Please design the disposable tip that holds the sample on a 200 µL hand pipette. We need 50 million a year.

Datum: the tip's top face. The pipette's rigid nose enters there and its end, 4.75 mm across, seats 7 mm down; the nose widens 0.07 mm per mm upward. Mounting may take 30 N, ejection 25 N. An ejector sleeve pushes on the top face.

The tip hangs in a rack plate with holes at 9 mm pitch, 5.0 mm across in our tray and 5.8 mm in others. The rack's floor is 40 mm below the plate's top and its lid 18 mm above. Rough users push with 50 N.

It holds 200 µL with 5 mm of air under the nose, and shows 10, 50 and 100 µL. It must be clear, drain without a film, weigh under 0.35 g and withstand steam at 121 °C.

Steam, clarity and low mass point to medical polypropylene, with a low retention additive in the resin. I injection mould it on one core, in a cavity that draws off over the point, so no seam runs along the tip.

A nose touching the whole socket would need far more than 30 N. Two beads, 4.5 and 5.4 mm down, take 0.04 mm of press instead, and a land in the mouth steadies the nose.

Six ribs end in square feet 6.9 mm across, because the 5.1 mm collar foot alone would sink into a 5.8 mm hole. The feet take 50 N in our tray and in the wider holes, where feet 6.4 mm across would dent above about 25 N, half a rough user's push. They bear on 1.8 mm² in a 5.8 mm hole, and 50 N presses them with 28 MPa, just under the 30 MPa or so at which polypropylene yields. The ribs' tops are 7.7 mm across, because at 7.2 mm the ribs' flanks would keep only 0.2° of their 0.5° draft. The rim covers them at 7.9 mm, which leaves 1.1 mm between neighbours in the rack. The tip weighs about 0.31 g.

The body is 4.8 mm across and hangs 38.5 mm below the plate. Its bore opens quickly from 0.4 mm, then more gently, so 200 µL stops 8.7 mm short of the nose. Outside steps at 8.4, 19.3 and 28 mm from the point mark the volumes and still draw from the cavity.

The model, in build123d:

```python
"""Tip. Heights (Z) run up from the point; the top face, the brief's datum, is at Z = 54."""

from math import radians, tan
from build123d import *

LENGTH = 54
RIM_D, RIM_T, RIM_EDGE = 7.9, 0.7, 0.2
RIM_Z = LENGTH - RIM_T
COLLAR_TOP_Z, SHOULDER_Z = LENGTH - RIM_T / 2, 38.5  # collar and ribs run into the rim
COLLAR_TOP_D, COLLAR_FOOT_D = 6.5, 5.1
BODY_D, POINT_D = 4.8, 0.9
MARKS = [(8.4, 2.4, 2.6), (19.3, 3.25, 3.4), (28, 3.85, 4.05)]  # 10, 50 and 100 µL steps: height, diameter below, above
RIBS, RIB_CREST, RIB_FLANK = 6, 0.35, 20  # the flanks' angle and the crest's lean give the ribs their draft
RIB_TOP_D, RIB_FOOT_D = 7.7, 6.9  # the feet stand on the rack plate, round 5.8 mm holes or our tray's closer 5 mm holes
RIB_BLEND = 0.1  # radius at the ribs' roots
SOCKET_D, SOCKET_TAPER, SOCKET_DEPTH = 5.2, 0.07, 12  # the standard cone, on which the beads' crests lie
NOSE_PRESS = 0.04
LEAD_D, LEAD_DEPTH = 5.6, 0.5  # lead-in
GUIDE_DEPTH, GUIDE_RELIEF = 1.5, NOSE_PRESS / 2  # a land in the mouth just meets the seated nose and steadies it
BEAD_DEPTHS, BEAD_W = (4.5, 5.4), 0.5
BEAD_H, RELIEF_FROM, RELIEF_TO = 0.05, 3.5, 7.5  # the wall stands back by the beads' height, so only they are pressed
ORIFICE_D = 0.4
MARK_BORES = (1.9, 2.45, 3.0)
THROAT_Z, THROAT_D = 36.3, 3.75  # the taper changes in a faint ring under the shoulder


def socket(depth, relief=0):
    """Radius and height at a depth below the mouth, on the standard cone or relieved from it."""
    return (SOCKET_D - SOCKET_TAPER * depth) / 2 + relief, LENGTH - depth


def bore():
    """The passage from the orifice to the mouth."""
    chamber = [(d / 2, z) for d, (z, _, _) in zip(MARK_BORES, MARKS)]
    with BuildPart() as passage:
        with BuildSketch(Plane.XZ):
            Polygon((0, 0), (ORIFICE_D / 2, 0), *chamber, (THROAT_D / 2, THROAT_Z), socket(SOCKET_DEPTH),
                    socket(RELIEF_TO, BEAD_H), socket(RELIEF_FROM, BEAD_H),
                    socket(GUIDE_DEPTH, GUIDE_RELIEF), socket(LEAD_DEPTH, GUIDE_RELIEF),
                    (LEAD_D / 2, LENGTH), (0, LENGTH), align=None)
            for depth in BEAD_DEPTHS:
                upper, lower = socket(depth - BEAD_W / 2, BEAD_H), socket(depth + BEAD_W / 2, BEAD_H)
                with BuildLine():
                    ThreePointArc(upper, socket(depth), lower)
                    Line(lower, upper)
                make_face(mode=Mode.SUBTRACT)
        revolve(axis=Axis.Z)
    return passage.part


def rib():
    """One rib, rooted in the collar; its square foot passes the mounting push into the rack."""
    height = (RIB_FOOT_D - BODY_D) / 2
    root = RIB_CREST + 2 * height * tan(radians(RIB_FLANK))
    run = Vector((RIB_TOP_D - RIB_FOOT_D) / 2, 0, COLLAR_TOP_Z - SHOULDER_Z)
    with BuildPart() as bar:
        with BuildSketch(Plane.XY.offset(SHOULDER_Z)):
            with Locations(((RIB_FOOT_D - height) / 2, 0)):
                Trapezoid(root, height, 90 - RIB_FLANK, rotation=-90)
        extrude(amount=run.length, dir=run.normalized())
    return bar.part


def outside():
    """End cone, graduated body, ribbed collar and rim, before they are hollowed."""
    steps = [(d / 2, z) for z, below, above in MARKS for d in (below, above)]
    with BuildPart() as form:
        with BuildSketch(Plane.XZ):
            Polygon((0, 0), (POINT_D / 2, 0), *steps, (BODY_D / 2, SHOULDER_Z), (COLLAR_FOOT_D / 2, SHOULDER_Z),
                    (COLLAR_TOP_D / 2, COLLAR_TOP_Z), (0, COLLAR_TOP_Z), align=None)
        revolve(axis=Axis.Z)
        # Ribs, blended into the collar
        with PolarLocations(0, RIBS):
            add(rib())
        panels = form.faces().filter_by(GeomType.CONE).filter_by_position(Axis.Z, SHOULDER_Z, LENGTH)
        fillet(panels.edges().sort_by(SortBy.LENGTH)[-2 * RIBS:], RIB_BLEND)
        # Rim, on which the pipette's ejector pushes
        with BuildSketch(Plane.XZ) as rim:
            with Locations((0, RIM_Z)):
                Rectangle(RIM_D / 2, RIM_T, align=Align.MIN)
            fillet(rim.vertices().group_by(Axis.X)[-1], RIM_EDGE)
        revolve(axis=Axis.Z)
    return form.part


with BuildPart() as tip:
    add(outside())
    add(bore(), mode=Mode.SUBTRACT)

result = tip.part
```
